The side wall of a vacuum sensor's cover keeps vapour off the works and lifts off with the lid for service. Datum: the head's axis and its lower face.

- Base: 79.6 mm across, z = 0 to 7, with a 0.3 mm edge break. Overlap it by at least 5 mm without reaching the face.
- Lid: 80.3 mm across, at z = 34 to 39 when shut. It has four radial M1.6 threads at z = 36.5, 90 degrees apart, for countersunk screws with 3 mm heads that must end flush.
- An M3 screw with a 5.5 mm head stays in the base's rim at z = 4, in line with one lid screw. Slackened by two turns, it must let the cover drop on or lift off; tightened, it holds the cover. The lid's seat, not this screw, sets the height.
- The cover may arrive 1 mm off centre.
- The closed head fits a 100 mm circle.
- Vacuum, 130 °C bake; 300 a year.

Hardly any load acts on the wall, so its countersinks set its thickness. A standard M1.6 head is 3 mm across but up to 1 mm high, on a cone that would run out to 3.6 mm, so in a 3 mm countersink it would stand up to 0.3 mm proud. The countersinks are therefore 3.6 mm wide, which takes 0.9 mm of depth, and the wall is 1.3 mm thick, 83 mm outside, which leaves a 0.4 mm land round the 1.8 mm hole. The sleeve's upper edge lies 0.2 mm below the lid's top, which leaves 0.5 mm of wall above the countersinks; 0.3 mm lower, it would leave only 0.2 mm. I turn the sleeve from 3 inch schedule 40 pipe in 304, which spares boring out a solid bar.

The bore is 80.4 mm: 0.05 mm a side round the lid, 0.4 mm round the base. At 37.3 mm long the sleeve ends 1.5 mm above the face and overlaps the base by 5.5 mm. A 0.7 mm chamfer inside the lower edge adds to that gap and to the base's edge break, so it catches a cover up to 1.4 mm off centre.

For the clamp screw there is an open slot, 3.4 mm wide and 4.5 mm high, flared at its mouth. It ends 0.5 mm above the screw's thread, so the cover comes to rest on its own seat. The 5.5 mm head bears on about 1 mm of wall at either side.

The model, in FreeCAD:

```python
"""Cover sleeve. Its lower edge is at z = 0, which is 1.5 mm above the head's lower face when shut."""

import FreeCAD as App
import Part
from FreeCAD import Vector

EDGE = 0.3  # edge break
SCREW_PLAY = 0.4  # clearance holes
COVER_T = 5
COVER_RIM = 0.2
SLEEVE_D, SLEEVE_BORE, SLEEVE_H = 83, 80.4, 37.3
COVER_SCREWS = 4
COVER_SCREW_L = 4
COVER_HEAD_D = 3.6  # where the head's cone would run out; the head itself is 3
COVER_HOLE = 1.8
SLEEVE_LEAD = 0.7
CLAMP_SCREW = 3
CLAMP_ANGLE = 135
SLOT_W, SLOT_H, SLOT_FLARE = CLAMP_SCREW + SCREW_PLAY, 4.5, 1  # the sleeve drops over the clamp screw
SLEEVE_HOLE_Z = SLEEVE_H + COVER_RIM - COVER_T / 2
X, Y, Z = Vector(1, 0, 0), Vector(0, 1, 0), Vector(0, 0, 1)


def rim_places(r, z):
    """The cover screws' places, z pointing outward."""
    out = App.Placement(Vector(r, 0, z), App.Rotation(Y, 90))
    return [
        App.Placement(Vector(), App.Rotation(Z, 45 + i * 360 / COVER_SCREWS)) * out
        for i in range(COVER_SCREWS)
    ]


def polygon_face(points):
    """The flat face inside a closed polygon."""
    return Part.Face(Part.makePolygon(points + points[:1]))


# the wall's section, with the lead at the bottom of the bore
section = polygon_face([
    Vector(SLEEVE_BORE / 2 + SLEEVE_LEAD, 0, 0),
    Vector(SLEEVE_D / 2, 0, 0),
    Vector(SLEEVE_D / 2, 0, SLEEVE_H),
    Vector(SLEEVE_BORE / 2, 0, SLEEVE_H),
    Vector(SLEEVE_BORE / 2, 0, SLEEVE_LEAD),
])
sleeve = section.revolve(Vector(), Z, 360)

half = [(SLOT_W / 2 + SLOT_FLARE, 0), (SLOT_W / 2, SLOT_FLARE), (SLOT_W / 2, SLOT_H)]
outline = half + [(-y, z) for y, z in half[::-1]]
slot = polygon_face([Vector(0, y, z) for y, z in outline]).extrude(X * SLEEVE_D)
slot.rotate(Vector(), Z, CLAMP_ANGLE)
sleeve = sleeve.cut(slot)

head_r = COVER_HEAD_D / 2 + EDGE
screw = Part.makeCylinder(COVER_HOLE / 2, COVER_SCREW_L, Vector(), -Z)
screw = screw.fuse(Part.makeCone(head_r, 0, head_r, Vector(), -Z))  # 90 degree countersink
for place in rim_places(SLEEVE_D / 2 + EDGE, SLEEVE_HOLE_Z):
    sleeve = sleeve.cut(screw.transformed(place.toMatrix()))

result = sleeve.removeSplitter()
Part.show(result)
```
